A rotating key, 3,000 a year, opens and shuts the solvent outlet of a glass column without grease, passing 25 mL/min. Along its axis from the flow line, it seats in polished glass with a 1:5 taper, 11.9 mm in diameter at the flow line, running from 14.2 mm on the small side to 12.5 mm on the wide side, with 2.5 mm ports flared to 3 mm above and below. On the small side follow, from 14.5 mm out, a 3 mm washer that must turn with the key, an O-ring 8 mm inside squeezed to 1.65 mm, and a 7 mm long M8 nut pulling with 45 N; on the wide side, 23 mm out, a handle with a 6.1 mm hub and a 6.8 mm shoulder, 1 mm high, applies up to 0.25 N·m and must point along the flow.

PTFE seals on polished glass without grease and stands the solvents. It can't be injection-moulded, so the plug is turned from rod, then milled and drilled.

The cone is 23 mm long and 0.02 mm over the seat's size, which the PTFE gives under the nut's pull. It ends 3 mm short of the washer, leaving travel for wear. At 25 mL/min the 2 mm flow hole runs at only 0.13 m/s; its mouths are chamfered.

The 8 mm tail ends flush with the nut. A flat 3 mm from the axis, just below the thread's root, keys the washer.

The 14 mm head has a 6 mm hole, a 0.1 mm press fit on the hub, parallel to the flow hole. A counterbore 1 mm deep stops the handle's shoulder. The neck is about 9.5 mm thick, where 0.25 N·m gives 16 × 250 / (π × 9.5³) = 1.5 MPa of shear.

CAD program (build123d, mm):

```python
"""Plug."""

from math import cos, radians
from build123d import *

SEAT_D, SEAT_TAPER = 14.5, 1 / 5
SMALL_X = -14.5
WIDE_X = 13
EDGE = 0.3  # chamfer at the flow hole's mouths
CONE_X, WAIST_X, WAIST_R = 11.5, 14.5, 1.5
HEAD_D, HEAD_X, HEAD_CHAMFER, HANDLE_X = 14, 29, 0.5, 23
SEAT_PRESS = 0.02  # what the PTFE gives on its diameter, with creep, under the nut's 45 N
FLOW_D = 2
THREAD_D = 8
TAIL_CHAMFER = 0.8
SHOULDER_R = 0.4
CENTRE_D = 2  # 60 degree centre hole in the tail
FLAT_Z = 3  # keys the washer below the thread's root
STOP_D = 6.8
HANDLE_HOLE = 6
STOP_Z, STOP_PLAY = 6, 0.1  # the handle is pressed in until its shoulder meets the counterbore in the head
WASHER_T = 3
CORD = 2
SQUEEZE = 0.35
NUT_L = 7
WASHER_X = SMALL_X - WASHER_T
NUT_X = WASHER_X - (CORD - SQUEEZE)
TAIL_X = NUT_X - NUT_L


def seat_r(x):
    """Radius of the 1:5 taper that the plug and its glass seat share."""
    return (SEAT_D - (WIDE_X - x) * SEAT_TAPER) / 2


CONE = [(seat_r(x) + SEAT_PRESS / 2, x) for x in (-CONE_X, CONE_X)]
WAIST_ROOT = CONE[1][0] - (WAIST_X - CONE_X)
TAIL = [(THREAD_D / 2 - TAIL_CHAMFER, TAIL_X), (THREAD_D / 2, TAIL_X + TAIL_CHAMFER), (THREAD_D / 2, -CONE_X, SHOULDER_R)]
HEAD = [(WAIST_ROOT, WAIST_X, WAIST_R), (HEAD_D / 2, WAIST_X + HEAD_D / 2 - WAIST_ROOT),
        (HEAD_D / 2, HEAD_X - HEAD_CHAMFER), (HEAD_D / 2 - HEAD_CHAMFER, HEAD_X)]
SINK_Z = seat_r(0) - EDGE
FLOW_HOLE = [(FLOW_D / 2 + 1, -SINK_Z - 1), (FLOW_D / 2, -SINK_Z), (FLOW_D / 2, SINK_Z), (FLOW_D / 2 + 1, SINK_Z + 1)]
UP = Plane.XZ
ACROSS = Plane.ZX
ON_BASE = (Align.CENTER, Align.CENTER, Align.MIN)


def half_section(profile, plane):
    """The face between a profile and its axis."""
    points = [(0, profile[0][1]), *profile, (0, profile[-1][1])]
    with BuildSketch() as half:
        with BuildLine():
            for a, b in zip(points, points[1:] + points[:1]):
                if len(b) == 4:
                    ThreePointArc(a[:2], b[2:], b[:2])
                else:
                    Line(a[:2], b[:2])
        make_face()
        for r, z, radius in (p for p in profile if len(p) == 3):
            fillet(half.vertices().sort_by_distance((r, z, 0))[0], radius)
    return plane * half.sketch


with BuildPart() as plug:
    revolve(half_section(TAIL + CONE + HEAD, ACROSS), Axis.X)
    with Locations(Plane.YZ.offset(TAIL_X)):
        Cone(CENTRE_D / 2, 0, CENTRE_D * cos(radians(30)), align=ON_BASE, mode=Mode.SUBTRACT)
    # The holes are parallel, so the handle points along the flow
    revolve(half_section(FLOW_HOLE, UP), Axis.Z, mode=Mode.SUBTRACT)
    with Locations((HANDLE_X, 0, HEAD_D / 2)):
        CounterBoreHole(HANDLE_HOLE / 2, STOP_D / 2 + STOP_PLAY, HEAD_D / 2 - STOP_Z)
    with Locations(((TAIL_X - CONE_X) / 2, 0, FLAT_Z)):
        Box(-CONE_X - TAIL_X, THREAD_D, THREAD_D, align=ON_BASE, mode=Mode.SUBTRACT)

result = plug.part
```
